If steering control fails, a steered wheel fork must be stopped mechanically before its motor hits the chassis. The post to be designed hangs from a fixed 15 mm plate, through an 11 mm hole 117 mm from the steering axis. The fork's ear passes below: 24 mm wide, reaching out to 119 mm, and lying between 24 and 36 mm under the plate. A gear guard of 107 mm radius fills the space inside. The steering motor can push with 240 N m. 480 a year; it works indoors and is seldom touched.

The ear strikes about 115 mm out, so the push is 240 / 0.115 = 2.1 kN, roughly 29 mm below the plate. A plain round post takes it from either side and needs no alignment, which makes this a short turning job from bright C45 bar.

With its axis 117 mm out and the guard at 107 mm, the post can be little thicker than 18 mm; that size leaves 1 mm. Its length of 35 mm covers 11 of the ear's 12 mm.

An M10 screw from above holds it in a blind thread 20 mm deep, so nothing sticks out below. The post's own weakest section is by the plate, where the thread hollows it: 2,100 x 29 / 518 mm³ = 118 MPa, which is little for C45. The joint has less in hand, because the post only butts against the plate and the screw's clamping must hold these 61 N m. On the ring between the 11 mm hole and the 17 mm edge of the chamfer, the joint begins to open at the clamping force x 3.0 mm, so it needs 61 / 3.0 = 20 kN. An M10 screw of class 8.8, tightened to 45 N m, gives about 25 kN; at a friction of 0.15 that also holds 3.7 kN sideways, against the push of 2.1 kN. Both ends are chamfered 0.5 mm.

CAD program (CadQuery, mm):

```python
"""Stop post. Its free lower end is z = 0; the plate's underside, from which the brief measures down, is z = 35."""

import cadquery as cq

STOP_POST = (18, 35)
PITCH = {3: 0.5, 4: 0.7, 5: 0.8, 6: 1, 8: 1.25, 10: 1.5, 12: 1.75}
LEAD_IN = 0.5


def tap_blind(body, d, depth):
    """A thread from the top face down to depth, with two pitches of core hole behind it."""
    return (
        body.faces(">Z").workplane(origin=(0, 0, 0)).hole(d, depth)
        .faces(">Z").workplane(origin=(0, 0, 0)).hole(round(d - PITCH[d], 1), depth + 2 * PITCH[d])
    )


STOP_POST_THREAD = 20


def make_stop_post():
    post = (
        cq.Workplane("XY")
        .circle(STOP_POST[0] / 2)
        .extrude(STOP_POST[1])
        .edges("%CIRCLE")
        .chamfer(LEAD_IN)
    )
    return tap_blind(post, 10, STOP_POST_THREAD)


result = make_stop_post()
```
